Four of these carry a toy car, 80,000 a year, each pressed by a child on a plain 2 mm steel axle with 0.3 mm end chamfers. From the side wall's outer face, the axle ends 14.5 mm out, the wheel should stop with 0.5 mm left to the wall, and it may reach 17.5 mm out. The soft tyre's back lies 6.5 mm out; it is 10.4 mm wide and wants a 24.7 mm seat, a 26 mm flange 1 mm thick starting 1 mm from its back, and five half-round keys of 0.7 mm radius, 5 mm long. The ground pushes up with 17 N when a hand leans on the car; the axle's end must not be exposed, and up to 2.5 mN m passes through.

The axle's end is the only stop at hand, so the hub bottoms on it. From there the hub runs inward 6 mm past the wheel's back and ends 0.5 mm from the wall. The cap covers the wire, apart from a 1.2 mm vent.

Three crush ribs at 1.9 mm grip over 5 mm, from 2.75 to 7.75 mm in from the back. That is right under the tyre's middle, so the 17 N hardly tilts the wheel. The rest of the hub clears the axle.

At 80,000 a year, moulded polypropylene fits: tough, light and able to take crushed ribs. The wheel is a cup open toward the body, with a rim 10 mm wide and 1.2 mm thick and 1° of draft, so it leaves a plain two-part mould. The face has five forked spokes 2.2 mm deep with heart-shaped openings, drafted by 3° where the mould halves shut. The nave is 1.6 mm thick, and a 0.6 mm fillet eases the step to the hub.

The model, in FreeCAD:

```python
"""Wheel. A cup that is open toward the body. Its long hub bottoms on the axle's chamfered end.

z = 0 is the tyre's back, 6.5 mm out from the side wall's outer face, and z points outward.
"""

import FreeCAD as App
import Part
from FreeCAD import Vector
from math import acos, atan2, cos, pi, radians, sin, sqrt, tan

PLY = 2
INNER = 20.5  # half the room between the side plates
OUTER = INNER + PLY
WIDTH = 80  # over the wheels
AXLE_D, AXLE_LENGTH, AXLE_CHAMFER = 2, 74, 0.3  # the standard plain 2 mm toy shaft
END_FLOAT = 1  # left between the hubs and the side plates when both wheels bottom on their axle
BORE, RIB_BORE, RIBS, RIB_W = 2.1, 1.9, 3, 0.25  # the wheel grips its axle with thin ribs, which crush under a hand's push
GRIP = 5  # length of the ribs: some 35 N to push on, 35 N mm to slip
SLEEVE_BORE, SLEEVE_DRAFT = 2.2, 0.5  # the rest of a long hub clears the axle; degrees
LEAD_IN = 0.3  # chamfer of each bore
DRAFT = 1  # degrees
WHEEL_W, RIM_R, RIM_WALL = 11, 12.2, 1.2
FACE_T = 2.2  # depth of the spokes
FLANGE_R, FLANGE_Z, FLANGE_T = 13, 1, 1  # a ring at the back of the rim; the tyre's lip closes behind it
FLANGE_TOP = FLANGE_Z + FLANGE_T
TYRE_SEAT_R, TYRE_SEAT_TOP = 12.35, 3.5  # the tyre's straight seat; the rim is drafted from there on
KEY_R, KEY_L = 0.7, 5  # half-round keys on the rim drive the tyre
HUB_R, HUB_FILLET = 2.1, 0.6
HUB_VENT_R = 0.6  # through the middle of the cap
WHEEL_Y = WIDTH / 2 - WHEEL_W  # a wheel's back
HUB_OUT = WHEEL_Y - OUTER - END_FLOAT / 2  # the hub reaches from there toward the side plate
HUB_DEPTH = AXLE_LENGTH / 2 - WHEEL_Y
SPOKES = 5
EYE_TIP_R, EYE_TIP_X, EYE_LOBE_R, EYE_LOBE_AT = 0.95, 5.7, 1.65, (9.15, 1.3)  # heart-shaped opening between two spokes
LOOP_FOOT, LOOP_WAIST, LOOP_HEAD, LOOP_R = (3.6, 1.4), (7, 2.85), (11, 5.2), 1.2  # flank of the loop round it
NAVE_R = 4.9  # outside it the spokes are forked
OPENING_DRAFT, OPENING_LAND = 3, 0.1  # where the mould's halves shut on one another
DISH = 0.6  # the middle of the face lies below the loops
CAP_R, CAP_DIMPLE_R = 1.8, 0.8

Z = Vector(0, 0, 1)


def around(shape, count, start_angle=0):
    """Copies of a shape, evenly spaced about the wheel's axis."""
    return [shape.rotated(Vector(), Z, start_angle + i * 360 / count) for i in range(count)]


def flipped(p):
    """The point on the other side of the x axis."""
    return Vector(p.x, -p.y, p.z)


def wheel_eye(z, inset):
    """The heart between two spokes, pointing to the hub along -x."""
    tip, lobe = Vector(EYE_TIP_X, 0, z), Vector(EYE_LOBE_AT[0], EYE_LOBE_AT[1], z)
    tip_r, lobe_r = EYE_TIP_R - inset, EYE_LOBE_R - inset
    run = lobe - tip
    angle = atan2(run.y, run.x) + acos((tip_r - lobe_r) / run.Length)
    normal = Vector(cos(angle), sin(angle), 0)
    foot, head = tip + normal * tip_r, lobe + normal * lobe_r
    side = lobe + Vector(lobe_r, 0, 0)
    notch = Vector(lobe.x + sqrt(lobe_r**2 - lobe.y**2), 0, z)
    return Part.Wire([
        Part.LineSegment(foot, head).toShape(),
        Part.Arc(head, side, notch).toShape(),
        Part.Arc(notch, flipped(side), flipped(head)).toShape(),
        Part.LineSegment(flipped(head), flipped(foot)).toShape(),
        Part.Arc(flipped(foot), tip - Vector(tip_r, 0, 0), foot).toShape(),
    ])


def wheel_fork(z, inset):
    """The opening in a forked spoke, between the flanks of two loops."""
    flank = Part.Arc(Vector(*LOOP_FOOT), Vector(*LOOP_WAIST), Vector(*LOOP_HEAD)).toShape().Curve
    centre, flank_r = flank.Center, flank.Radius - inset
    inner, outer = NAVE_R + inset, RIM_R - RIM_WALL - OPENING_LAND - inset
    half = (inner + outer) / 2
    middle = pi / SPOKES

    def at(r, angle):
        return Vector(r * cos(angle), r * sin(angle), z)

    def flank_angle(r):
        d = centre.Length
        return atan2(centre.y, centre.x) - acos((r**2 + d**2 - flank_r**2) / (2 * r * d))

    a, b, c = [at(r, flank_angle(r)) for r in (inner, half, outer)]
    d, e, f = [at(r, 2 * middle - flank_angle(r)) for r in (outer, half, inner)]
    return Part.Wire([
        Part.Arc(a, b, c).toShape(),
        Part.Arc(c, at(outer, middle), d).toShape(),
        Part.Arc(d, e, f).toShape(),
        Part.Arc(f, at(inner, middle), a).toShape(),
    ])


def drafted_openings(outline, top, bottom):
    """An opening for each spoke, narrowing from top to bottom."""
    inset = (top - bottom) * tan(radians(OPENING_DRAFT))
    opening = Part.makeLoft([outline(top, 0), outline(bottom, inset)], True, True)
    return around(opening, SPOKES)


def wheel_star():
    """What lies between the five loops of the face: the nave and the forks of the spokes."""
    foot, waist, head = Vector(*LOOP_FOOT), Vector(*LOOP_WAIST), Vector(*LOOP_HEAD)
    outline = Part.Wire([
        Part.LineSegment(flipped(foot), foot).toShape(),
        Part.Arc(foot, waist, head).toShape(),
        Part.LineSegment(head, flipped(head)).toShape(),
        Part.Arc(flipped(head), flipped(waist), flipped(foot)).toShape(),
    ])
    loop = Part.Face(outline).extrude(Vector(0, 0, DISH))
    corners = [e for e in loop.Edges
               if e.CenterOfMass.x < LOOP_FOOT[0] + 0.01 and abs(e.CenterOfMass.y) > LOOP_R]
    loop = loop.makeFillet(LOOP_R, corners)
    return Part.makeCylinder(RIM_R - RIM_WALL - OPENING_LAND, DISH).cut(around(loop, SPOKES))


def tyre_keys():
    """A tapered key behind each spoke, standing on the rim's flange."""
    key = Part.makeCone(KEY_R, KEY_R - KEY_L * tan(radians(DRAFT)), KEY_L, Vector(TYRE_SEAT_R - 0.1, 0, FLANGE_TOP))
    return around(key, SPOKES, start_angle=180 / SPOKES)


def revolved(points):
    """A solid of revolution about z, from (radius, z) points."""
    outline = [Vector(r, 0, z) for r, z in points]
    return Part.Face(Part.makePolygon(outline + outline[:1])).revolve(Vector(), Z, 360)


def ribbed_bore(length, mouth=RIB_BORE + 2 * LEAD_IN):
    """A bore with crush ribs for the 2 mm shaft, and a lead-in at z = 0."""
    rib = Part.makeBox(RIB_W, RIB_W, length, Vector(BORE / 2 - RIB_W / 2, -RIB_W / 2, 0))
    bore = Part.makeCylinder(BORE / 2, length).cut(around(rib, RIBS))
    core = revolved([(0, 0), (mouth / 2, 0), (RIB_BORE / 2, LEAD_IN), (RIB_BORE / 2, length), (0, length)])
    return bore.fuse(core).removeSplitter()


slope, hub_slope, under = tan(radians(DRAFT)), tan(radians(SLEEVE_DRAFT)), WHEEL_W - FACE_T
inside, tip = RIM_R - RIM_WALL, AXLE_D / 2 - AXLE_CHAMFER
seat = HUB_DEPTH - (RIB_BORE / 2 - tip)
ribs_from = seat - GRIP
mouth = SLEEVE_BORE / 2 + hub_slope * (ribs_from + HUB_OUT)

wheel = revolved([
    (HUB_VENT_R - slope * (WHEEL_W - HUB_DEPTH), WHEEL_W), (HUB_VENT_R, HUB_DEPTH), (tip, HUB_DEPTH), (RIB_BORE / 2, seat),
    (HUB_VENT_R, seat), (HUB_VENT_R, ribs_from), (SLEEVE_BORE / 2, ribs_from), (mouth, LEAD_IN - HUB_OUT), (mouth + LEAD_IN, -HUB_OUT),
    (HUB_R, -HUB_OUT), (HUB_R + hub_slope * (under + HUB_OUT), under),
    (inside, under), (inside + slope * (under - FLANGE_Z), FLANGE_Z), (FLANGE_R, FLANGE_Z), (FLANGE_R - slope * FLANGE_T, FLANGE_TOP),
    (TYRE_SEAT_R, FLANGE_TOP), (TYRE_SEAT_R, TYRE_SEAT_TOP), (RIM_R, WHEEL_W),
])
hub_root = [e for e in wheel.Edges
            if isinstance(e.Curve, Part.Circle) and abs(e.CenterOfMass.z - under) < 0.001 and e.Curve.Radius < HUB_R + 1]
wheel = wheel.makeFillet(HUB_FILLET, hub_root)
wheel = wheel.cut(ribbed_bore(GRIP, SLEEVE_BORE).translated(Vector(0, 0, ribs_from)))
wheel = wheel.fuse(tyre_keys()).removeSplitter()

dish_floor = Vector(0, 0, WHEEL_W - DISH)
dish = wheel_star().cut(Part.makeCylinder(CAP_R, DISH)).translated(dish_floor)
wheel = wheel.cut(dish)
wheel = wheel.cut(Part.makeCylinder(CAP_DIMPLE_R, DISH, dish_floor))
wheel = wheel.cut(drafted_openings(wheel_fork, WHEEL_W - DISH, under))
wheel = wheel.cut(drafted_openings(wheel_eye, WHEEL_W, under))

result = wheel
Part.show(result)
```
